Design the sheet from which a servo motor's stator is stacked. All sizes are from the shaft axis.

Outside, the stack is shrunk into an aluminium housing bored 120 mm; it needs 0.2 mm of interference. Inside turns a six-pole magnet rotor, 64.8 mm across its band, at up to 6000 rpm, with about 0.9 T at its surface. The running gap should be 0.6 mm.

The winding has nine coils in one layer, each spanning three of 18 equal slots. The wire is laid in from the bore, two strands of 0.9 mm at a time, past a lining 0.25 mm thick, whose lips stand 2.2 mm apart at the slot's mouth. A wedge then closes each slot under the tooth tips. Coil and lining need room out to 49 mm radius.

Fixtures for stacking and shrinking must be able to find the angle. Torque peaks at 34 Nm over the stack. The winding may reach 150 °C. We need 540,000 a year.

Three pole pairs at 6000 rpm give 300 Hz, so the iron must be thin and of electrical grade: M400-50A, 0.5 mm. At this number a progressive die pays. It punches pilots and slots, then the bore, and blanks the ring last.

The ring is 120.2 mm outside and 66 inside, which gives the shrink and the gap. Teeth are parallel, 6.5 mm wide. The tooth pitch at the bore is π × 66/18 = 11.5 mm, so a tooth carries 1.8 times the gap's flux density, about 1.6 T. A thinner tooth would saturate sooner at peak torque.

Slot mouths are 2.5 mm, so the lining's lips cover their edges and leave 2.2: two strands side by side need about 2.0 over their enamel. Slots widen from shoulders at 34.5 mm radius to the floor at 49, with 1.5 mm corners that the lining can follow. Behind them 11 mm of yoke remains. One notch in the rim, 4 wide and 1.1 deep, gives the fixtures their angle.

The part in CadQuery (millimetres):

```python
"""Stator lamination."""

from math import cos, radians, tan
import cadquery as cq

STATOR_D, STATOR_BORE = 120, 66
STATOR_SHRINK = 0.2
LAMINATION_T = 0.5
SLOTS = 18
NOTCH_W, NOTCH_DEPTH = 4, 1  # by which the stacking and shrinking fixtures clock the stack
SLOT_PITCH = 360 / SLOTS
TOOTH_W, SLOT_MOUTH, SLOT_CORNER = 6.5, 2.5, 1.5
SLOT_TOP = 34.5
SLOT_FLOOR = 49


def lean(height, angle):
    return height * tan(radians(angle))


def slot_half(radius):
    """Half the width of a slot between parallel teeth."""
    return lean(radius, SLOT_PITCH / 2) - TOOTH_W / 2 / cos(radians(SLOT_PITCH / 2))


def slot_section(start):
    """The slot on +x from a radius to its floor."""
    return (
        cq.Workplane("XY")
        .polyline([
            (start, -slot_half(start)),
            (SLOT_FLOOR, -slot_half(SLOT_FLOOR)),
            (SLOT_FLOOR, slot_half(SLOT_FLOOR)),
            (start, slot_half(start)),
        ])
        .close()
        .extrude(-LAMINATION_T)
        .edges("|Z and >X")
        .fillet(SLOT_CORNER)
    )


def lamination_blank():
    notch = (
        cq.Workplane("XY")
        .center(STATOR_D / 2 - NOTCH_DEPTH, 0)
        .rect(NOTCH_W, NOTCH_W, centered=(False, True))
        .extrude(-LAMINATION_T)
    )
    return (
        cq.Workplane("XY")
        .circle((STATOR_D + STATOR_SHRINK) / 2)
        .circle(STATOR_BORE / 2)
        .extrude(-LAMINATION_T)
        .cut(notch)
    )


mouth = (
    cq.Workplane("XY")
    .rect(SLOT_TOP, SLOT_MOUTH, centered=(False, True))
    .extrude(-LAMINATION_T)
)
slot = slot_section(SLOT_TOP).union(mouth)

lamination = lamination_blank()
for i in range(SLOTS):
    lamination = lamination.cut(slot.rotate((0, 0, 0), (0, 0, 1), i * SLOT_PITCH))

result = lamination
```
